The forks of a 1,000 kg stacker are welded to the front of this part; everything that lifts them joins its back. Positions are from the truck's middle and from the floor, with the forks down.

- Forks: centred 186 out, 200 wide. Blade from 85 to 95 high, with 12 mm skirts along both edges down to 30. Each brings 2.94 kN m.
- Fixed legs, 170 wide and 84 high, pass beneath, under the forks.
- Welded on behind: roller brackets, 292 to 312 out, 30 to 361 high; ribs, 86 to 98 out, 30 to 160 high; chain lugs, 100 out, 300 to 320 high.
- Cameras in the middle: 90 x 26 at 66 high, 40 x 30 at 116 high. Each is held from the front by two M4 screws, 12 beyond its sides.
- Sensor junction box on the back, 170 out on the right, looking along the forks, and 325 high: two M4 screws, 66 apart across the truck.
- Each fork has a sprung pallet stop at 114 high: two 8 mm pins 120 apart, and an M12 x 1 switch between them.

Yearly need: 120.

Each fork's centre is 116 inside its roller bracket, so its 2.94 kN m twists the plate on the way across. Above the legs the plate is 286 high. At 25 thick the twist gives 3 x 2.94e6 / (286 x 25²) = 49 MPa of shear, which S355 carries easily. The thickness also guides the stop pins and holds the switches' threads without added bosses.

It is 720 wide and runs from 30, the skirts' lower edge, to 371, which is 10 above the brackets for the weld's end. Two notches, 176 wide and up to 85, let it come down over the legs with 3 mm at each side and 1 mm on top.

The camera windows are 1 mm over size and lie between the forks, away from the twisted parts. Laser cutting makes the outline and windows; holes are drilled in a jig.

The part in build123d (millimetres):

```python
"""Carriage plate, drawn lying on its back.

x runs to the left from the truck's middle, looking along the forks, y up from the floor, and z forward from the plate's back.
"""

from types import SimpleNamespace as Sizes
from build123d import *

SIDES = (1, -1)
LEG_Y = 186
PLATE_T = 25
PLATE_Y = 360
PLATE_TOP = 371
PLATE_R = 30
FORK_TOP = 95
FORK_W = 200
FORK_H = 65
BLADE_T = 10
FORK_SKIRT_T = 12
FORK_Z, BLADE_Z = FORK_TOP - FORK_H, FORK_TOP - BLADE_T
STOP_Z = 114
STOP_PITCH = 120
STOP_PIN = 8
FORK_CAMERAS = {"Pallet camera": Sizes(y=0, z=66, size=(90, 26)), "Code camera": Sizes(y=0, z=116, size=(40, 30))}
JUNCTION_AT = (-170, 325)
JUNCTION_PITCH = 66
PITCH = {3: 0.5, 4: 0.7, 5: 0.8, 6: 1, 8: 1.25, 10: 1.5, 12: 1.75}
UP = (0, 0, 1)
DOWN = (0, 0, -1)
HANG = (Align.CENTER, Align.CENTER, Align.MAX)
CUT = Mode.SUBTRACT


def facing(point, way=UP, x_dir=None):
    """A place on a face; its z points out of the face."""
    return Location(Plane(origin=point, x_dir=x_dir, z_dir=way))


def spots(points, z, way=UP):
    return [facing((*tuple(p)[:2], z), way) for p in points]


def drill(places, d, depth):
    with Locations(*places):
        Cylinder(d / 2, depth, align=HANG, mode=CUT)


def tap_blind(places, size, depth):
    drill(places, size, depth)
    drill(places, size - PITCH[size], depth + 3 * PITCH[size])


def shape(points, radius=0):
    """A polygon with round corners; a point's third number is its own radius."""
    with BuildSketch() as sketch:
        Polygon(*[p[:2] for p in points], align=None)
        for x, y, *own in points:
            if r := own[0] if own else radius:
                fillet(sketch.vertices().sort_by_distance((x, y, 0))[0], r)
    return sketch.sketch


def span(x0, x1, y0, y1, radius=0):
    return shape([(x0, y0), (x1, y0), (x1, y1), (x0, y1)], radius)


def camera_ears(camera):
    return [(camera.y + s * (camera.size[0] / 2 + 12), camera.z) for s in SIDES]


t, notch = PLATE_T, FORK_W / 2 - FORK_SKIRT_T
with BuildPart() as part:
    with BuildSketch():
        add(shape([(-PLATE_Y, FORK_Z, 10), (PLATE_Y, FORK_Z, 10), (PLATE_Y, PLATE_TOP), (-PLATE_Y, PLATE_TOP)], PLATE_R))
        for s in SIDES:
            add(span(s * LEG_Y - notch, s * LEG_Y + notch, 0, BLADE_Z), mode=CUT)
        for camera in FORK_CAMERAS.values():
            with Locations((camera.y, camera.z)):
                RectangleRounded(camera.size[0] + 1, camera.size[1] + 1, 3, mode=CUT)
    extrude(amount=t)
    drill(spots([(s * LEG_Y + k * STOP_PITCH / 2, STOP_Z) for s in SIDES for k in SIDES], t), STOP_PIN + 0.2, t)
    drill(spots([(s * LEG_Y, STOP_Z) for s in SIDES], t), 12, t)
    tap_blind(spots([p for camera in FORK_CAMERAS.values() for p in camera_ears(camera)], t), 4, 8)
    tap_blind(spots([(JUNCTION_AT[0] + s * JUNCTION_PITCH / 2, JUNCTION_AT[1]) for s in SIDES], 0, DOWN), 4, 8)

result = part.part
```
